A press-on polyurethane tyre, 150 mm outside and 40 mm wide on a steel band of 126 mm bore, needs a hub that joins it to the drive axle of a 150 kg driverless vehicle. The axle offers a 58 mm flange with five M6 threads on a 44 mm circle and a 28 mm spigot 7 mm long; the tyre's middle lies 16 mm outboard of the flange's face, and a fixed housing ends 12 mm inboard of it. Each wheel bears up to 750 N, 375 N sideways at the floor and 36 N m, and technicians change it from the outboard side; 300 are needed a year.

The hub needs a round seat for the tyre and a flat face for the axle, true to each other, so it is turned from aluminium 6061-T6.

The rim is 40 mm wide with a 7 mm wall. Its outside is 126.09 mm, which gives the steel band a press fit. The web is 10 mm thick and starts 4 mm in from the inboard edge. That puts the tyre's middle 16 mm from the flange and leaves 8 mm to the housing, while the flange sits in the shallow recess.

The other side is open 26 mm deep and 112 mm wide, so a key reaches all five screws from outboard. The peak torque asks 36 / 0.022 / 5 = 327 N of each, which the clamped faces hold by friction.

Five 20 mm holes on an 82 mm circle lighten the web and lie outside the flange. A 0.8 mm chamfer leads the bore onto the spigot.

The model, in OpenSCAD:

```openscad
// Wheel hub. Its inboard edge lies on z = 0 and +z points outboard; the axle flange's face meets the web at z = 4.

$fn = 192;

WHEEL_W = 40;
RIM_D = 126;
RIM_BORE = 112;
WEB_AT = 4;
WEB_T = 10;
WEB_HOLES = 82;
WEB_HOLE = 20;
WHEEL_SCREWS = 5;
WHEEL_PCD = 44;
WHEEL_PILOT = 28;
TYRE_GRIP = 0.09;
CLEAR_6 = 6.6;
RIM_CHAMFER = 1;
PILOT_CHAMFER = 0.8;
eps = 0.01;


module circle_of(pcd, count, start = 45) {
    for (k = [0 : count - 1])
        rotate([0, 0, start + 360 * k / count])
            translate([pcd / 2, 0, 0])
                children();
}


// Half section of the rim and web, with the pilot bore open at the axis
module section() {
    r = (RIM_D + TYRE_GRIP) / 2;
    polygon([
        [RIM_BORE / 2, 0],
        [r - RIM_CHAMFER, 0],
        [r, RIM_CHAMFER],
        [r, WHEEL_W - RIM_CHAMFER],
        [r - RIM_CHAMFER, WHEEL_W],
        [RIM_BORE / 2, WHEEL_W],
        [RIM_BORE / 2, WEB_AT + WEB_T],
        [WHEEL_PILOT / 2, WEB_AT + WEB_T],
        [WHEEL_PILOT / 2, WEB_AT + PILOT_CHAMFER],
        [WHEEL_PILOT / 2 + PILOT_CHAMFER, WEB_AT],
        [RIM_BORE / 2, WEB_AT]
    ]);
}


module hub() {
    difference() {
        rotate_extrude() section();
        translate([0, 0, WEB_AT - eps]) {
            circle_of(WHEEL_PCD, WHEEL_SCREWS, 0)
                cylinder(d = CLEAR_6, h = WEB_T + 2 * eps);
            circle_of(WEB_HOLES, WHEEL_SCREWS, 180 / WHEEL_SCREWS)
                cylinder(d = WEB_HOLE, h = WEB_T + 2 * eps);
        }
    }
}

hub();
```
